A spring-loaded lever pair with a roller holds a switch's star wheel in its three positions. The levers turn on a pillar that also ties two plates together. Heights count from the rear plate's front face.

- Plates: 3 mm steel, 117 mm apart, each with a 5.5 mm hole on the pillar's axis.
- Levers: two, 3 mm thick, bored 12.1 mm, at 95 to 98 and 106 to 109 mm. They swing by about 12° and must not creep along the pillar.
- Star wheel: 6 mm thick, with its middle at 102 mm and its axis 29 mm from the pillar's. Its horns sweep a radius of 23.5 mm and must pass freely.
- Steady load: 240 N from the spring and 300 N from the roller, in the same direction, so 540 N shared by the levers.
- Every stroke ends with a blow through the roller, estimated at 0.4 J and still to be tested.
- Production: 500 a year.

This pillar is a spacer, a bearing and the anvil for every stroke. The levers' bores call for 12 mm bar. It is 42CrMo4, quenched and tempered, because the blow comes on top of the steady load and lands beside grooves.

Two grooves with a 10 mm root take retaining clips outside the levers, with 0.1 mm of play to each lever. Between the levers a third groove, 7.6 mm wide, lets the star's horns through. At full diameter the pillar's surface would lie 29 − 6 = 23 mm from the star's axis, and the horns sweep 23.5. The 10 mm root moves it to 24 mm and leaves 0.5. Along the axis the horns have 0.8 mm on either side.

The steady load bends the pillar most near the rear lever, with about 6.6 N m. At the 10 mm root of the clip groove that is 6,600 / 98 = 67 MPa, which leaves a reserve for the blow.

Both ends are tapped M5, 12 mm deep, for screws through the plates.

The part in OpenSCAD (millimetres):

```openscad
/*
Pivot pillar. Through the detent lever it takes the blow that ends each stroke.
A horn of the star passes through its wide groove.
*/

$fn = 96;

DECK = 88;
REAR_DECK = 52;
FRONT_DECK = REAR_DECK + DECK;
FRAME_T = 3;
GEAR_PLATE = 120;
PILLAR_TAPPED = 12;
PILLAR_DRILLED = 15;
PIVOT_D = 12;
PIVOT_CLIP = 10;
STAR_T = 6;
LEVER_T = 3;
DASHPOT_HUB = [20, 18];
STAR_LEVEL = (REAR_DECK + FRONT_DECK + DASHPOT_HUB[1]) / 2;
THREAD = 5;
PITCH = 0.8;
CLIP_T = 1.2;  // DIN 6799, for a groove of 10
eps = 0.01;

LEVER_LEVELS = [STAR_LEVEL - STAR_T / 2 - 1 - LEVER_T, STAR_LEVEL + STAR_T / 2 + 1];
CLIP_LEVELS = [LEVER_LEVELS[0] - CLIP_T - 0.1, LEVER_LEVELS[1] + LEVER_T + 0.1];
HORN_WAY = [for (s = [-1, 1]) STAR_LEVEL - FRAME_T + s * (STAR_T / 2 + 0.8)];

module ring_groove(root, first, last) {
    rotate_extrude()
        translate([root / 2, first])
            square([root / 2, last - first]);
}

module clip_seat(root, level) {
    ring_groove(root, level, level + CLIP_T + 0.05);
}

module pillar(length, thread, across) {
    difference() {
        cylinder(h = length, d = across);
        for (hole = [[thread, PILLAR_TAPPED], [thread - PITCH, PILLAR_DRILLED]]) {
            translate([0, 0, -eps])
                cylinder(h = hole[1] + eps, d = hole[0]);
            translate([0, 0, length - hole[1]])
                cylinder(h = hole[1] + eps, d = hole[0]);
        }
    }
}

difference() {
    pillar(GEAR_PLATE - FRAME_T, THREAD, PIVOT_D);
    for (level = CLIP_LEVELS)
        clip_seat(PIVOT_CLIP, level - FRAME_T);
    ring_groove(PIVOT_CLIP, HORN_WAY[0], HORN_WAY[1]);
}
```
